Two track rollers let a swinging arm lean on its column. Design the piece that holds their pins under the arm.

Zero is the column's axis, with x outward along the arm. The column is Ø215.9 mm. The pins' feet are Ø22 mm, 15 mm long, and stand upright at x = 99.3, y = ±97.2 mm. Each pin has a Ø36 mm collar that rests on top of your part, and a Ø30 mm washer below. A hollow section of 76.2 mm across by 50.8 mm along x comes down onto the top, its middle at x = 152 mm, and is welded there.

Each roller pushes outward from the column with up to 16 kN, its middle 15.5 mm above your part. The arm is brought to the column from the outside, already assembled. Yearly need: 200.

One flat plate holds both pins at the right spacing: S355, 15.88 mm thick, cut by laser. The thickness just exceeds the pins' 15 mm feet, so the washer pulls each collar down on the plate instead of bottoming on the foot. A push of 16 kN presses on the hole with 16,000 / (22 × 15) = 48 MPa.

The inside is an arc of 114.5 mm radius, 6.5 mm clear of the column. The plate wraps less than half of it, so the arm goes on from the outside. Between arc and pin holes 13.5 mm of steel remain.

Outward the plate narrows to a nose that ends at x = 190 mm. That leaves 24 mm beside the hollow section and 12.6 mm in front of it for the weld. The corners are rounded to 20 mm. The laser cuts the two pin holes at Ø20 only, and they are bored to Ø22 after welding, which would otherwise pull them out of place; a reamer would just follow them there.

The model, in CadQuery:

```python
"""Roller yoke."""

from math import cos, radians, sin
import cadquery as cq

PLATE_16 = 15.88
COLUMN_D = 215.9
ROLLER_D = 62
ROLLER_ANGLE = 45
ROLLER_R = (COLUMN_D + ROLLER_D) / 2
ROLLER_X, ROLLER_Y = ROLLER_R * cos(radians(ROLLER_ANGLE)), ROLLER_R * sin(radians(ROLLER_ANGLE))
ECCENTRIC = 1.5
ROLLER_FOOT = 22
YOKE_HOLES = [(ROLLER_X + ECCENTRIC * sin(radians(ROLLER_ANGLE)), s * (ROLLER_Y - ECCENTRIC * cos(radians(ROLLER_ANGLE)))) for s in (-1, 1)]
YOKE_THROAT, YOKE_EAR, YOKE_NOSE, YOKE_NOSE_W = 114.5, 26, 190, 96

ear = ROLLER_X - YOKE_EAR, ROLLER_Y + YOKE_EAR
yoke = (
    cq.Workplane("XY")
    .polyline([
        (ear[0], -ear[1]),
        (ROLLER_X + YOKE_EAR, -ear[1]),
        (YOKE_NOSE, -YOKE_NOSE_W / 2),
        (YOKE_NOSE, YOKE_NOSE_W / 2),
        (ROLLER_X + YOKE_EAR, ear[1]),
        ear,
    ])
    .close()
    .extrude(PLATE_16)
    .edges("|Z")
    .fillet(YOKE_EAR - 6)
    .cut(cq.Workplane("XY").circle(YOKE_THROAT).extrude(PLATE_16))
    .cut(cq.Workplane("XY").pushPoints(YOKE_HOLES).circle(ROLLER_FOOT / 2).extrude(PLATE_16))
)

result = yoke
```
